A toy quadcopter's propeller is driven from below by a plastic gear. This shaft joins them. Heights are from the gear's underside, in mm.

- Gear: bore 1.92, hub 3.25 high, pressed on for life. The body's floor is 1.25 below the gear.
- Two bronze bushes, bore 2.02, between heights 3.4 and 24.5.
- A push-on collar, bore 1.89, from 24.65 to 26.15.
- Propeller hub from 26.25 to 38, bore 2.1, with a flat in the bore 0.645 from its axis, from height 33.2 up. It is held by a 1.2 screw across the shaft at height 31.2, and must line up with that screw without searching.
- Lift 0.46 N upward, carried by the gear's hub against the lower bush.
- Torque 5 mN m lasting, 18.9 mN m stalled; 5,600 rpm.
- Damp grass and bare hands. 400,000 a year.

Lift tries to pull the shaft up out of its gear, so the shaft gets a head under the gear: 3.2 mm across and 0.6 mm high, which leaves 0.65 mm to the floor. Heading it from wire wastes almost nothing, which counts at 400,000 a year. Stainless steel 304 stands damp grass without plating.

The rest is one diameter, 1.97 mm. That runs with 0.05 mm of play in the bushes and grips in the gear's 1.92 mm bore, where a knurl helps it carry torque. A plain shank would hold there by friction alone. Once the plastic has crept to a pressure of some 10 MPa, and with oil from the bush a friction of 0.1, that is 10 x 0.1 x π x 1.97² x 3.25/2 = 20 mN m, hardly more than the 18.9 at stall. The knurl is rolled straight, from height 0.5 to 2.5, with 30 grooves 0.09 mm deep. It is 2.05 mm across its crests, which bite 0.065 mm into the bore. To slip, the gear would have to shear at the crests, where its plastic fills 30 grooves 0.17 mm wide and a stall causes only 18.9/(1.025 x 30 x 0.17 x 2) = 1.8 MPa. The knurl stays inside the gear's hub and ends 0.9 mm below the lower bush. 

A 1.25 mm cross hole takes the propeller's screw. It is the weakest section, with 0.36 mm of steel either side at mid-width. At stall the mean shear there is about 18.9/(2 x 0.77 x 0.38) = 32 MPa, so torque doesn't set the size. Above it, from height 33.2 to the top at 37.7, a flat 0.4 mm deep turns the hub into line with the hole, and its shoulder sets the hub's height. The screw carries the torque: it stops the hub after about 2° of play, while the flat, with 0.06 mm of room, would bear only after more than 4°. The upper end is chamfered to enter gear, bushes and collar.

CAD program (CadQuery, mm):

```python
"""Rotor shaft. Headed under the main gear and knurled in its bore; with a flat for the propeller, and cross-drilled for its screw.
Heights are from the floor that the toy stands on; the gear's underside is at WHEEL_Z."""

import cadquery as cq

WHEEL_Z = 36.3
SHAFT_D, SHAFT_HEAD_D, SHAFT_HEAD, SHAFT_TOP = 2, 3.2, 0.6, 74
SHAFT_R, SHAFT_FOOT = SHAFT_D / 2 - 0.015, WHEEL_Z - SHAFT_HEAD
SHAFT_PROFILE = [(0, SHAFT_FOOT), (SHAFT_HEAD_D / 2 - 0.2, SHAFT_FOOT), (SHAFT_HEAD_D / 2, SHAFT_FOOT + 0.2), (SHAFT_HEAD_D / 2, WHEEL_Z),
                 (SHAFT_R, WHEEL_Z), (SHAFT_R, SHAFT_TOP - 0.3), (SHAFT_R - 0.2, SHAFT_TOP), (0, SHAFT_TOP)]
KNURL_Z, KNURL_D = (WHEEL_Z + 0.5, WHEEL_Z + 2.5), 2.05      # inside the gear's hub, below the lower bush
KNURL_GROOVES, KNURL_DEPTH = 30, 0.09        # rolled: the grooves give the steel that the crests take
CROSS_Z = 67.5
CROSS_D = 1.2
FLAT_Y, FLAT_Z = SHAFT_R - 0.4, 69.5         # the shaft's flat and its shoulder line the hub up with the cross hole

shaft = cq.Workplane("XZ").polyline(SHAFT_PROFILE).close().revolve(360, (0, 0, 0), (0, 1, 0))
knurl = cq.Workplane("XY", origin=(0, 0, KNURL_Z[0]))
shaft = shaft.union(knurl.circle(KNURL_D / 2).extrude(KNURL_Z[1] - KNURL_Z[0]))

# the knurl's grooves, of 90 degrees
reach = KNURL_DEPTH + 0.01
groove = (
    cq.Workplane("XY")
    .polyline([(0, 0), (reach, -reach), (reach, reach)])
    .close()
    .extrude(KNURL_Z[1] - KNURL_Z[0])
    .val()
)
grooves = knurl.polarArray(KNURL_D / 2 - KNURL_DEPTH, 0, 360, KNURL_GROOVES).eachpoint(
    lambda loc: groove.moved(loc), useLocalCoordinates=True
)
shaft = shaft.cut(grooves)

cross_hole = (
    cq.Workplane("XZ", origin=(0, 0, CROSS_Z))
    .circle(CROSS_D / 2 + 0.025)
    .extrude(SHAFT_D, both=True)
)
flat = (
    cq.Workplane("XY")
    .box(SHAFT_D, SHAFT_D, SHAFT_TOP - FLAT_Z, centered=(True, False, False))
    .translate((0, FLAT_Y, FLAT_Z))
)

result = shaft.cut(cross_hole).cut(flat)
```
